Each face of a heating chip, 24 x 10 mm, needs a contact that brings in current, 0.1 A in steady use and about 1 A for some seconds at switch-on, while a spring presses the stack with about 110 N through thin insulating film. Measured from the chip's centre, a frame with a 24.4 x 10.4 mm window surrounds the stack and ends at 13.5 mm, with a 2.4 mm wide notch 2.2 mm off the centreline; beyond it a supply core is welded on inside a sleeve of 2.0 mm bore, whose axis lies 1.55 mm inward from the contact's outer face and which runs from 15 to 22 mm. Live metal must stop 4 mm short of the sleeve's far end. The chip reaches 130 °C, and 80,000 contacts are used a year, one for each pole.

Brass 0.3 mm thick conducts well, welds and stamps cleanly, and nickel plating keeps the contact face sound at 130 °C. The plate covers the whole chip, 24 x 10 mm, with 0.5 mm corner radii so that no point cuts the film.

A tab 1.6 mm wide leaves one end. Its 0.48 mm² carries 1 A at about 2 A/mm². After the frame it steps 1.0 mm inward, because a straight tab would miss the sleeve's bore. It ends 18 mm from the centre, which leaves the 4 mm asked for.

The tab sits 2.2 mm off the centreline. Turned over for the other pole, the same part puts its tab on the other side, with 2.8 mm clear between the two, so one die makes both.

CAD program (build123d, mm):

```python
"""Electrode."""

from build123d import *

CHIP_L = 24
CHIP_W = 10
PLATE_T, PLATE_R, TAB_W, TAB_OFFSET, TAB_END = 0.3, 0.5, 1.6, 2.2, 18
JOGGLE_X, JOGGLE, JOGGLE_R = 14, 1, 0.4


def strip(corners, radii, thickness):
    """The edge of a bent strip, from the corners of its middle line and the inside radii."""
    with BuildSketch() as edge:
        with BuildLine():
            FilletPolyline(*corners, radius=[r + thickness / 2 for r in radii])
        trace(line_width=thickness)
    return edge.sketch


def tab_line():
    """The tab steps in toward the middle of the pack, where its core is welded on."""
    z = PLATE_T / 2
    return [(0, z), (JOGGLE_X, z), (JOGGLE_X + JOGGLE, z + JOGGLE), (TAB_END, z + JOGGLE)], (JOGGLE_R, JOGGLE_R)


with BuildPart() as electrode:
    with BuildSketch():
        RectangleRounded(CHIP_L, CHIP_W, PLATE_R)
    extrude(amount=PLATE_T)
    with BuildSketch(Plane.XZ.offset(-TAB_OFFSET)):
        add(strip(*tab_line(), PLATE_T))
    extrude(amount=TAB_W / 2, both=True)

result = electrode.part
```
